We need the foot that holds a cable tube upright on the turning deck of a robot arm. Take the deck's turning centre as datum, with x pointing away from the motor pedestal.

- Tube: 80 mm outside, 76 bore, 322 long. Its axis crosses the deck at (−10.3, −22.0) and leans 5° farther out in that same direction. The bore must stay open for cables.
- Deck: flat, with a 140 mm hole round the datum. M6 threads, 12 deep, on a radius of 112 at 0°, ±60° and ±120°. Two 6 mm dowels stand 8 proud at (0, ±97).
- Pedestal: round, radius 70 at the deck, centred at (−160, 23). Its motor plate overhangs from 80 mm up.
- A grease nipple stands at (11, 128).

Someone may pull the cables sideways at the tube's top with 200 N. Expect oil mist and dust. Quantity: 600 a year.

The pull gives 200 × 0.322 = 64 N·m at the deck. A flat plate of S235, 6 mm thick, bridges the deck's hole, takes that and welds readily to the tube. Laser cutting makes the outline and every hole in one go.

A hexagon, 126 mm to its corners before rounding, puts one screw in each of five corners. The sixth corner would run into the pedestal, so it is cut off at x = −84, which leaves 6 mm. If the plate tips about that edge, the far screw has a lever of 196 mm and sees 330 N even when it works alone.

The tube hole is 81.2 mm. At 5° the tube needs 80.8 through the thickness, so it drops in without grinding. The hole's centre is set at mid-thickness, (−10.4, −22.3).

One dowel enters a 6.4 mm hole. The other enters a slot 1 mm longer, pointing at the first, so a small error in dowel spacing does not jam the foot.

The part in FreeCAD (millimetres):

```python
"""Standpipe foot."""

import math
import FreeCAD as App
import Part
from FreeCAD import Vector

Z = Vector(0, 0, 1)
CLEARANCE = {4: 4.5, 5: 5.5, 6: 6.6, 8: 9, 10: 11, 12: 13.5, 16: 17.5, 20: 22}
DOWEL_SLOT = 1  # longer than it is wide


def circle(radius, angles):
    return [Vector(radius * math.cos(math.radians(a)), radius * math.sin(math.radians(a)), 0) for a in angles]


def groups(count, step, middles):
    return [m + (k - (count - 1) / 2) * step for m in middles for k in range(count)]


J1_MOTOR_TURN = 55
PIPE_END_Z = 108
DECK_Z = 386
STANDPIPE = (76, 80, 322)
STANDPIPE_LEAN, STANDPIPE_HEADING = 5, -60  # degrees off the vertical, and round it from the robot's x; the foot's own x stands at J1_MOTOR_TURN
STANDPIPE_FOOT, STANDPIPE_FOOT_CORNER = (126, 84, 6), 12  # a hexagon: to its corners, to the flat before the motor's pedestal, thickness
STANDPIPE_FOOT_HOLE = STANDPIPE[1] + 1.2
STANDPIPE_TAPS = circle(112, groups(5, 60, [0]))
STANDPIPE_PINS, STANDPIPE_PIN_HOLE = circle(97, (-90, 90)), 6.4


def slot_face(length, width):
    """A slot along y, length between its centres."""
    h, r = length / 2, width / 2
    a, b, c, d = Vector(r, -h, 0), Vector(r, h, 0), Vector(-r, h, 0), Vector(-r, -h, 0)
    return Part.Face(Part.Wire([
        Part.LineSegment(a, b).toShape(),
        Part.Arc(b, Vector(0, h + r, 0), c).toShape(),
        Part.LineSegment(c, d).toShape(),
        Part.Arc(d, Vector(0, -h - r, 0), a).toShape(),
    ]))


def standpipe_foot():
    radius, flat, thickness = STANDPIPE_FOOT
    half_flat = (radius - flat) * math.tan(math.radians(60))
    corners = circle(radius, groups(5, 60, [0])) + [Vector(-flat, half_flat, 0), Vector(-flat, -half_flat, 0)]
    foot = Part.Face(Part.makePolygon(corners + corners[:1])).extrude(Z * thickness)
    uprights = [e for e in foot.Edges if e.BoundBox.ZLength > thickness / 2]
    foot = foot.makeFillet(STANDPIPE_FOOT_CORNER, uprights)

    # the leaning standpipe crosses the foot at half its thickness
    reach = (DECK_Z + thickness / 2 - PIPE_END_Z) * math.tan(math.radians(STANDPIPE_LEAN))
    crossing = circle(reach, [STANDPIPE_HEADING - J1_MOTOR_TURN])[0]
    hole, slot = STANDPIPE_PINS
    holes = [(crossing, STANDPIPE_FOOT_HOLE), (hole, STANDPIPE_PIN_HOLE)] + [(p, CLEARANCE[6]) for p in STANDPIPE_TAPS]
    tools = [Part.makeCylinder(d / 2, thickness + 2, p - Z) for p, d in holes]
    tools.append(slot_face(DOWEL_SLOT, STANDPIPE_PIN_HOLE).translated(slot - Z).extrude(Z * (thickness + 2)))
    return foot.cut(tools)


result = standpipe_foot()
Part.show(result)
```
